- Joins a landing leg to the underside of a drone's hub.
- Datum: the point where the leg's axis meets the flat underside of the hub plate. The axis leans 14 degrees outward from square.
- Leg: carbon tube, 25 mm outside and 23 mm inside. Its end lies 8.3 mm from the datum along the axis. A 3.1 mm hole in its wall, on a fore-and-aft side, is 10 mm from that end.
- Four M3 bolts come square through the plate, 9 mm either side of the datum across the aircraft and 22 mm fore and aft. They reach 11 mm below the plate. Round each, a 5 mm spigot stands 2 mm proud.
- Hard landing: 232 N upward at the skid, 100 mm outboard of the datum.
- The leg must neither turn nor pull out, yet be replaceable with hand tools.
- Outdoors; 120 a year.

The landing puts 23 N m into this joint, and the lean has to be right on every aircraft, so I mill it from 6061-T6 with the 14 degrees cut into the flange's top face. No wedge is needed. It is black anodised after the slit is sawn, bore included: bare aluminium corrodes against wet carbon fibre, and the leg would seize in its socket.

The flange is 31 x 54 mm. As the leg is forced outward, the flange pivots on its outer edge and the two inner bolts pull about 370 N each. The shortest thread left under the spigot seats is 5.6 mm, enough for that in aluminium. The seats are 5.1 mm wide and 2.5 mm deep, so the spigots locate the socket and don't hold it off the plate.

The tube goes 33.7 mm into a 25.1 mm bore and stops on a shoulder, where the bore narrows to 21 mm. A 1.2 mm sawn slit and one M3 pinch screw in a 9 mm keel close the 2 mm wall on it. A second M3 thread, in a rib opposite, takes a screw into the tube's hole, so the leg can't turn or drop out if the clamp slackens.

The part in FreeCAD (millimetres):

```python
"""Leg socket. Origin where the leg's axis meets the lower plate; z along the leg."""

import math
import FreeCAD as App
import Part
from FreeCAD import Vector

M3 = 3
M3_CLEAR = 3.4
M3_SEAT = 6.35
LEAD_IN = 0.5
FLOOR_Z = 422
LOWER_T = 3
BELLY_Z = FLOOR_Z - LOWER_T
SPIGOT_HOLE = 5.1
SPIGOT_SEAT = 2.5
CLAMP_WALL, CLAMP_PLAY, CLAMP_FILLET, KEEL_W, KEEL_H, RIB_W, RIB_H = 2, 0.1, 6, 9, 9, 7, 4.5
PINCH_OUT = 5.5
PINCH_END = 7
KEY_IN = 10
SLIT_W, SAW_D, SAW_OUT, SAW_IN = 1.2, 40, 6, 6
SPLAY = 14
LEG_D = 25
LEG_L = 395
CAP_OUT = 32
SKID_Z = CAP_OUT / 2
LEG_REACH = (BELLY_Z - SKID_Z) / math.cos(math.radians(SPLAY))
TEE_FLOOR = 12
LEG_SHOULDER = LEG_REACH - TEE_FLOOR - LEG_L
LEG_FLANGE, LEG_FLANGE_T, LEG_SOCKET_L, LEG_THROUGH = (31, 54, 6), 10, 42, 21
LEG_BOLTS = [(x, y) for x in (-9, 9) for y in (-22, 22)]
X = Vector(1, 0, 0)
Y = Vector(0, 1, 0)
Z = Vector(0, 0, 1)


def hole(at, along, d, depth):
    return Part.makeCylinder(d / 2, depth, at, along)


def lead_in(at, along, d, size=LEAD_IN):
    return Part.makeCone(d / 2 + size, d / 2, size, at, along)


def rounded_block(w, l, r, z, height):
    block = Part.makeBox(w, l, height, Vector(-w / 2, -l / 2, z))
    upright = [e for e in block.Edges if e.BoundBox.ZLength > height / 2]
    return block.makeFillet(r, upright)


def clamp_outline(tube, z):
    """A clamp seen along its tube: a keel below for the pinch screw, a rib above for the key screw."""
    r = tube / 2 + CLAMP_WALL
    rib_x, rib_y = RIB_W / 2, tube / 2 + RIB_H
    keel_x, keel_y = KEEL_W / 2, -tube / 2 - KEEL_H

    # where the rib's flank touches the round wall
    a = math.atan2(rib_y, rib_x) - math.acos(r / math.hypot(rib_x, rib_y))

    # the fillet between the round wall and the keel
    reach = r + CLAMP_FILLET
    cx = keel_x + CLAMP_FILLET
    cy = -math.sqrt(reach ** 2 - cx ** 2)
    b = (math.atan2(-cy, -cx) + math.pi) / 2

    sides = []
    for s in (-1, 1):
        rib = Vector(s * rib_x, rib_y, z)
        flank = Vector(s * r * math.cos(a), r * math.sin(a), z)
        side = Vector(s * r, 0, z)
        wall = Vector(s * cx * r / reach, cy * r / reach, z)
        middle = Vector(s * (cx + CLAMP_FILLET * math.cos(b)), cy + CLAMP_FILLET * math.sin(b), z)
        keel = Vector(s * keel_x, cy, z)
        corner = Vector(s * keel_x, keel_y, z)
        sides.append([
            Part.LineSegment(rib, flank).toShape(),
            Part.Arc(flank, side, wall).toShape(),
            Part.Arc(wall, middle, keel).toShape(),
            Part.LineSegment(keel, corner).toShape(),
        ])
    left, right = sides
    top = Part.LineSegment(Vector(rib_x, rib_y, z), Vector(-rib_x, rib_y, z)).toShape()
    bottom = Part.LineSegment(Vector(-keel_x, keel_y, z), Vector(keel_x, keel_y, z)).toShape()
    return Part.Face(Part.Wire([top] + left + [bottom] + right[::-1]))


def clamp_cuts(tube, mouth, depth):
    """Bore, sawn slit, pinch screw and key screw of a clamp. mouth: the point where the bore starts, up along z; the keel is at -y."""
    saw = mouth + Vector(-SLIT_W / 2, -tube / 2 - KEEL_H - SAW_OUT, SAW_IN)
    pinch = mouth + Vector(0, -tube / 2 - PINCH_OUT, PINCH_END)
    return [
        hole(mouth, Z, tube + CLAMP_PLAY, depth),
        lead_in(mouth, Z, tube + CLAMP_PLAY),
        Part.makeBox(SLIT_W, SAW_D, 2 * SAW_IN, saw - Vector(0, SAW_D / 2, 2 * SAW_IN)),
        hole(saw, X, SAW_D, SLIT_W),
        hole(pinch, X, M3_CLEAR, tube),
        hole(pinch + Vector(KEEL_W / 2, 0, 0), X, M3_SEAT, tube),
        hole(pinch, Vector(-1, 0, 0), M3, tube),
        hole(mouth + Vector(0, 0, depth - KEY_IN), Y, M3, tube),
    ]


LEG_MOUTH = Vector(0, 0, -LEG_SOCKET_L)
LEG_DEPTH = LEG_SOCKET_L - LEG_SHOULDER
BELLY_IN_LEG = App.Placement(Vector(0, 0, 0), App.Rotation(Y, SPLAY))  # the lower plate's underside, seen from the leg socket

flange = rounded_block(*LEG_FLANGE, -LEG_FLANGE_T, 2 * LEG_FLANGE_T)
above = Part.makeBox(100, 100, 50, Vector(-50, -50, 0))
above.Placement = BELLY_IN_LEG.multiply(above.Placement)
flange = flange.cut(above)

clamp = clamp_outline(LEG_D, -LEG_SOCKET_L).extrude(Vector(0, 0, LEG_SOCKET_L - LEG_FLANGE_T))
socket = flange.fuse(clamp).removeSplitter()

cuts = clamp_cuts(LEG_D, LEG_MOUTH, LEG_DEPTH)
cuts.append(hole(LEG_MOUTH, Z, LEG_THROUGH, 2 * LEG_SOCKET_L))
down = BELLY_IN_LEG.Rotation.multVec(Vector(0, 0, -1))
for x, y in LEG_BOLTS:
    at = BELLY_IN_LEG.multVec(Vector(x, y, 0))
    cuts.append(hole(at, down, M3, 1.5 * LEG_FLANGE_T))
    cuts.append(hole(at, down, SPIGOT_HOLE, SPIGOT_SEAT))

for tool in cuts:
    socket = socket.cut(tool)

result = socket.removeSplitter()
Part.show(result)
```
